On a powered glove, four finger tendons cross the palm through small guides. This part is the layer that carries the guides, which are tied down with thread, and spreads their pull into the glove's knit.

Axes: X toward the elbow, Y toward the thumb. The line mouths, wrist then knuckle:
- index (−75.2, 17.5), (−157.5, 34.4)
- middle (−68.9, 7.0), (−162.9, 8.1)
- ring (−79.1, −13.1), (−162.9, −17.3)
- little (−75.0, −27.0), (−149.9, −44.6)

At each mouth a ceramic eyelet's flange, 3 mm across and 1 mm thick, reaches 0.5 mm below your top face. In a fist a knuckle guide pulls off the palm with up to 22 N. Silicone is cast on top afterwards, as far as X −67. The layer must bend with the hand. Room: X −175 to −55, Y −62 to 72. Ten a year.

The part must take stitches that pull with 22 N, yet bend with the palm. I choose polyester canvas, 1 mm thick. The laser cuts outline and openings in one go, so no die is needed.

Each eyelet flange gets a 3 × 1.5 mm window, turned square to its line. The flange sinks into it, and the guide can lie flat on the cloth. The eight windows also show where the guides are sewn. The lines run on top of the patch and cross its border there, so the cloth stays whole under the guides' stitches.

The outline follows the palm and reaches out toward the thumb, where two 5 × 1.5 mm slots take stitches. The wrist edge lies beyond the silicone, so it is pinked against fraying, at 3 mm pitch and about 1 mm deep.

The part in build123d (millimetres):

```python
"""Palm patch."""

import math
from build123d import *

FINGER_Z = -18
FINGERS = {  # knuckle X and Y, spread and roll toward the thumb, proximal phalanx, middle phalanx, slider, palm liner
    "index": (-167, 35, 23, 15, "long", "short", "A", "medium"),
    "middle": (-172, 8, 6, 5, "long", "long", "A", "long"),
    "ring": (-172, -17, -5, -5, "long", "long", "B", "medium"),
    "little": (-159, -45.5, -15, -7, "short", "short", "B", "short"),
}
FINGER_R = 11
RING_STRETCH = 0.2
BAND_T = 0.6
BAND_R = FINGER_R - RING_STRETCH
EYELET_D = 2
EYELET_L = 6
EYELET_FLANGE_T = 1
TENDON_R = BAND_R + BAND_T + EYELET_D / 2
PALM_Z = -6.7
PATCH_T = 1
PAD_Z = PALM_Z + PATCH_T
PINKED_X, PINKED_Y, PINK_PITCH, PINK_DEPTH, PINK_COUNT = -60, 20, 3, 1.5, 17  # the wrist edge is pinked against fraying
PINKED_EDGE = [(PINKED_X - PINK_DEPTH * (k % 2), PINKED_Y - k * PINK_PITCH / 2, 0.5) for k in range(2 * PINK_COUNT + 1)]
TACKS, TACK_L, TACK_W, TACK_ANGLE = ((-114, 61), (-110, 60)), 5, 1.5, 60  # slots for the stitches at the thumb
PATCH_OUTLINE = (
    (-157, 48, 3), (-152, 51, 6), (-141, 51, 6), (-123, 64, 12), (-111, 66, 12), (-101, 61, 20), (-68, 33, 20), *PINKED_EDGE, (-63, -34, 3),
    (-86, -46, 30), (-110, -54, 30), (-140, -56, 20), (-150, -56, 3), (-156, -36, 6), (-166, -29, 4), (-166, -8, 4), (-171, -4, 2),
    (-166, 0, 4), (-164, 24, 10),
)
TENDON_ENTRY = {"index": (-75, 17.5), "middle": (-69, 7), "ring": (-78, -13), "little": (-75, -27)}
KNUCKLE_MOUTH = -9  # from the knuckle; minus is toward the wrist
LINER_L = {"long": 82, "medium": 72, "short": 65}
FLANGE_WINDOW = (3, 1.5)  # in the patch, under each eyelet's flange; it marks where the guide is sewn


def outline(corners):
    """A flat face through corners (x, y, radius), each rounded with a true arc."""
    arcs = []
    for k, (x, y, radius) in enumerate(corners):
        here = Vector(x, y)
        a, b = (Vector(*corners[(k + step) % len(corners)][:2]) - here for step in (-1, 1))
        half = math.radians(a.get_angle(b)) / 2
        run = min(radius / math.tan(half), 0.45 * min(a.length, b.length))
        a, b = a.normalized(), b.normalized()
        arcs.append((here + a * run, here + (a + b).normalized() * run * (1 - math.sin(half)) / math.cos(half), here + b * run))
    edges = [e for arc, after in zip(arcs, arcs[1:] + arcs[:1]) for e in (Edge.make_three_point_arc(*arc), Edge.make_line(arc[2], after[0]))]
    return Face(Wire(edges))


def finger_frame(finger):
    x, y, spread, roll = FINGERS[finger][:4]
    return Pos(x, y, FINGER_Z) * Rot(0, 0, 180 - spread) * Rot(roll, 0, 0)


def finger_point(finger, x, y=0, z=0):
    return (finger_frame(finger) * Pos(x, y, z)).position


def palm_run(finger):
    """The two mouths between which a tendon runs straight under the pad, at the wrist and at the knuckle."""
    at_knuckle, z = finger_point(finger, KNUCKLE_MOUTH, 0, TENDON_R), PAD_Z + EYELET_D / 2
    end = Vector(at_knuckle.X, at_knuckle.Y, z)
    return end + (Vector(*TENDON_ENTRY[finger], z) - end).normalized() * (LINER_L[FINGERS[finger][7]] + 2 * EYELET_L), end


def guide_places(finger):
    """At the wrist and at the knuckle, behind the eyelet's flange: z along the line into the guide, y out of the palm."""
    start, end = palm_run(finger)
    return [Location(Plane(a, x_dir=Vector(0, 0, 1).cross(b - a), z_dir=b - a)) * Pos(0, 0, EYELET_FLANGE_T) for a, b in ((start, end), (end, start))]


with BuildPart() as patch:
    extrude(outline(PATCH_OUTLINE), amount=PATCH_T, dir=(0, 0, 1))
    with BuildSketch():
        for place in (p * Pos(0, 0, -EYELET_FLANGE_T / 2) for f in FINGERS for p in guide_places(f)):
            across = place.x_axis.direction
            with Locations((place.position.X, place.position.Y)):
                RectangleRounded(*FLANGE_WINDOW, 0.5, rotation=math.degrees(math.atan2(across.Y, across.X)))
        with Locations(*TACKS):
            SlotOverall(TACK_L, TACK_W, rotation=TACK_ANGLE)
    extrude(amount=PATCH_T, mode=Mode.SUBTRACT)

result = patch.part
```
